We need the handle that the fingers pull in a pair of locking pliers. Datum: the jaw pivot in the other handle, x rearward, y towards that handle, tool locked.

- At (-2, -32.8) it is pinned to the moving jaw, a 6.8 mm plate.
- At (24.3, -21.2) it is pinned to the toggle link, 6.8 mm over its pips.
- Both pins have a 6.5 mm journal and a 5.5 mm tenon, and carry 9.2 kN.
- At (83.5, -21) a 3 mm rivet holds the release lever, 9.2 mm wide. Its nose must rest on this handle at y = -27, near x = 52.
- The lever's 17 mm wide sleeve comes down to y = -32 or -33 towards the tail.
- The link's heel, 13 mm from its pin, must be stopped after 58° of opening.

The hand pulls 350 N at x = 110. The other handle's edge lies at y = -10 or higher behind x = 26. Thickness limit 20 mm. 200,000 a year; cost matters.

A channel suits all of this: the jaw, link and lever sit between its walls, and its web provides both stops. I press it from 2 mm C45, pierce it and harden it to 42 HRC. At the pins the worst bearing is 4,600 N / (5.5 × 2 mm) = 418 MPa.

In front the channel is 11 mm over and 7 mm inside. The web ends near x = 9, which leaves a fork over the jaw. Behind that, the web catches the link's heel on opening.

It widens to 14 mm to take the lever with 0.4 mm a side. At x = 44 the section is about 16 mm deep, and the hand's 23 N m gives roughly 120 MPa there.

Towards the tail the walls drop away to a shallow spoon, 17 mm wide. That makes room for the sleeve to be pressed in and gives the fingers a broad, smooth back. The pin holes are stepped, 6.7 mm in one wall and 5.5 mm in the other, so each pin seats on its shoulder.

The model, in FreeCAD:

```python
"""Moving handle."""

import math

import FreeCAD as App
import Part
from FreeCAD import Vector

B = (-2, -32.8)  # moving handle on the moving jaw
C = (24.3, -21.2)  # toggle link in the moving handle
R = (83.5, -21)  # release lever in the moving handle
RIVET = (5.5, 9, 2.2)
TENON_HOLE = RIVET[0]
HOLE = 6.7
LEVER_HOLE = 3.2
SHEET, FRONT_W = 2, 11
WIDE_W = 14
MOVING_FORM = [
    *[(x, y, 0, FRONT_W / 2, 5) for x, y in [(-12, -50), (0, -45.5), (9, -39.3), (22, -34.4), (32, -31.2)]],
    (44, -29.1, 0, 6.2, 5.5),
    *[(x, y, 0, WIDE_W / 2, 6) for x, y in [(54, -29), (66, -30.5), (78, -33.2), (90, -35.5)]],
    (104, -37, 0, 7.5, 6.8), (120, -36.7, 0, 8.6, 7.5), (134, -36.7, 0, 11.5, 9), (150, -37.2, 0, 13, 10)]
MOVING_SIDE = [(-9, -29, 7), (26, -13.2, 45), (52, -13, 150), (84, -17.2, 45), (107, -29.8, 50), (150, -35, 0), (150, -44, 0),
               (11, -44, 0), (7.5, -36.2, 2), (1, -40.2, 6), (-9, -40, 6.2)]
MOVING_PLAN = [(-14, 8.5, 0), (120, 8.5, 60), (144.5, 7, 7)]
THROUGH = 60


def outline(corners):
    """A closed wire through (point, radius) corners, each rounded to its radius."""
    bends = []
    for i, (corner, r) in enumerate(corners):
        before = (corners[i - 1][0] - corner).normalize()
        after = (corners[(i + 1) % len(corners)][0] - corner).normalize()
        angle = before.getAngle(after) / 2
        reach = r / math.tan(angle)
        inward = (before + after).normalize()
        bends.append((corner + before * reach, corner + inward * (r / math.sin(angle) - r), corner + after * reach))
    edges = []
    for i, (start, middle, end) in enumerate(bends):
        if corners[i][1]:
            edges.append(Part.Arc(start, middle, end).toShape())
        edges.append(Part.LineSegment(end, bends[(i + 1) % len(bends)][0]).toShape())
    return Part.Wire(edges)


def whole(half):
    return [*half, *[(x, -y, r) for x, y, r in reversed(half)]]


def prism(corners):
    """An outline drawn right through the piece."""
    wire = outline([(Vector(x, y, -THROUGH), r) for x, y, r in corners])
    return Part.Face(wire).extrude(Vector(0, 0, 2 * THROUGH))


def holes(body, places, d):
    return body.cut([Part.makeCylinder(d / 2, THROUGH, Vector(x, y, -THROUGH / 2)) for x, y in places])


def pivot_holes(body, places):
    """The journal passes the upper cheek, and its shoulder seats on the lower one."""
    return holes(body, places, TENON_HOLE).cut(
        [Part.makeCylinder(HOLE / 2, FRONT_W, Vector(x, y, 0)) for x, y in places])


def spans(rows):
    """Six sections from each given one to the next, on curves that run on smoothly and never overshoot."""
    rates = [[(v - u) / (b[0] - a[0]) for u, v in zip(a, b)] for a, b in zip(rows, rows[1:])]
    slopes = [rates[0], *([2 * p * q / (p + q) if p * q > 0 else 0 for p, q in zip(a, b)] for a, b in zip(rates, rates[1:])), rates[-1]]
    for a, b, p, q in zip(rows, rows[1:], slopes, slopes[1:]):
        yield [[u + (v - u) * t * t * (3 - 2 * t) + (b[0] - a[0]) * t * (1 - t) * (m * (1 - t) - n * t) for u, v, m, n in zip(a, b, p, q)]
               for t in (k / 5 for k in range(6))]


def section(x, low, high, half, radius, wall):
    low, high, half = low + wall, high - wall, half - wall
    return outline([(Vector(x, y, z), radius - wall)
                    for y, z in [(low, -half), (high, -half), (high, half), (low, half)]])


def form(rows, wall=0):
    """The solid inside a form's outer face or, with a wall, inside its inner face."""
    lofts = [
        Part.makeLoft([section(*row, wall) for row in span], True, False, False, 8)
        for span in spans(rows)
    ]
    return lofts[0].multiFuse(lofts[1:])


def channel(rows, wall, side, plan):
    """Sheet pressed to a form, and trimmed to its side outline and its plan."""
    return (
        form(rows)
        .cut(form(rows, wall))
        .common(prism(side))
        .common(prism(whole(plan)).rotated(Vector(0, 0, 0), Vector(1, 0, 0), 90))
    )


handle = channel(MOVING_FORM, SHEET, MOVING_SIDE, MOVING_PLAN)
handle = pivot_holes(handle, [B, C])
handle = holes(handle, [R], LEVER_HOLE)

result = handle
Part.show(result)
```
